- Thread from a hanging bobbin lies over this piece while the tier turns the hook.
- It sits crosswise on the upright end of a 3 mm stainless wire. The spool's axis is horizontal, and the wire's end is 2 mm above that axis.
- The wire's last 5 mm has raised ridges, 3.3 mm across.
- It must stay on without glue or a screw, and may be twisted stiffly by hand.
- Fine thread must run over it without fraying and must not slip off either side.
- Load: about 1 N.
- Room: with the rest drawn in, the jaw tips come within 5.3 mm of the wire's centre line.
- Wax, varnish and its thinners.
- 1,500 a year.

Fine thread wants a smooth surface that varnish does not attack. Acetal gives both straight from the lathe, with no coating. At 1,500 a year, turning from black rod also avoids a mould.

The spool is 9.5 mm across, so its side stays 0.5 mm short of the jaw tips, and 18.5 mm long. The thread runs in a rounded groove 7.5 mm wide with a 6.3 mm waist. A 2.5 mm flange on one side and the thick body on the other keep it there. The rims have 1 mm radii so that nothing frays.

The 8.5 mm body takes the wire in a blind cross hole, 4.7 mm from its end and 2 mm past the axis. At 2.9 mm the hole is 0.4 mm smaller than the ridges, which bite into the plastic and hold. Below the rounded rims, over 2 mm of acetal remains round the hole to carry that squeeze.

The part in CadQuery (millimetres):

```python
"""Spool. Its axis is z here; on the wire that axis is horizontal and y points up, so the wire enters from -y."""

import cadquery as cq

SPOOL_D, SPOOL_L, SPOOL_BODY_L, SPOOL_FLANGE, SPOOL_WAIST_D, SPOOL_R, SPOOL_WIRE = 9.5, 18.5, 8.5, 2.5, 6.3, 1, 4.7
SPOOL_HOLE, SPOOL_GRIP = 2.9, 2  # the wire ends this far past the spool's axis


def spool_blank():
    r, flange = SPOOL_D / 2, SPOOL_L - SPOOL_FLANGE
    return (
        cq.Workplane("XZ")
        .moveTo(r, flange)
        .lineTo(r, SPOOL_L)
        .lineTo(0, SPOOL_L)
        .lineTo(0, 0)
        .lineTo(r, 0)
        .lineTo(r, SPOOL_BODY_L)
        .threePointArc((SPOOL_WAIST_D / 2, (SPOOL_BODY_L + flange) / 2), (r, flange))
        .close()
        .revolve(360, (0, 0, 0), (0, 1, 0))
        .edges(cq.selectors.RadiusNthSelector(0))
        .fillet(SPOOL_R)
    )


wire_hole = (
    cq.Workplane("XZ", origin=(0, -SPOOL_D / 2, SPOOL_WIRE))
    .circle(SPOOL_HOLE / 2)
    .extrude(-(SPOOL_D / 2 + SPOOL_GRIP))
)

result = spool_blank().cut(wire_hole)
```
